Closes the end of a round guard over two servo motors on a robot's elbow.

- Datum: the guard's axis, y upward.
- Shell: 1.5 mm steel, 128 mm outside radius, full of vents, open for 22° each side of the bottom. It is permanently joined to this part, and the two come off together.
- Four stays, 14 mm in diameter with M6 threads in their ends, at (±80, 80) and (±43, -130) mm.
- The motors' rear ends lie 26 mm inside.
- People lean on it: 500 N in the middle.
- No sharp edges; painted later with the shell.
- 300 a year.

A flat sheet is enough, as the shell brings the air vents. It is cut by laser from DC01, which welds well to the shell, and tumbled to round its edges.

The disc has the shell's 128 mm radius. The lower two stays stand 137 mm from the axis, outside that circle, so a 106 mm wide ear reaches down to -140 mm and leaves 10 mm of sheet round each hole centre. Four 6.6 mm holes take M6 screws into the stays.

Leaning sets the thickness. Taken as a disc supported at 113 mm radius, 3 mm sheet gives way by about 0.6 mm under 500 N. At the shell's own 1.5 mm bending alone would allow eight times that, about 5 mm, but a sheet that sags by more than its thickness also carries by stretching, which holds it to 2 to 3 mm: still clear of the motors, but it would drum and strain the weld.

CAD program (OpenSCAD, mm):

```openscad
// Guard cap.

$fn = 96;

CLEAR_6 = 6.6;
STAYS = [[-43, -130], [43, -130], [-80, 80], [80, 80]];  // the upper two stand inside the guard
GUARD_R = 128;
GUARD_CAP_T = 3;

module eared_disc(radius) {
    circle(radius, $fn = 360);
    translate([0, STAYS[0][1] + 20])
        offset(r = 10) offset(delta = -10)
            square([2 * STAYS[1][0] + 20, 60], center = true);
}

module guard_cap_blank() {
    difference() {
        eared_disc(GUARD_R);
        for (p = STAYS)
            translate(p) circle(d = CLEAR_6);
    }
}

linear_extrude(GUARD_CAP_T) guard_cap_blank();
```
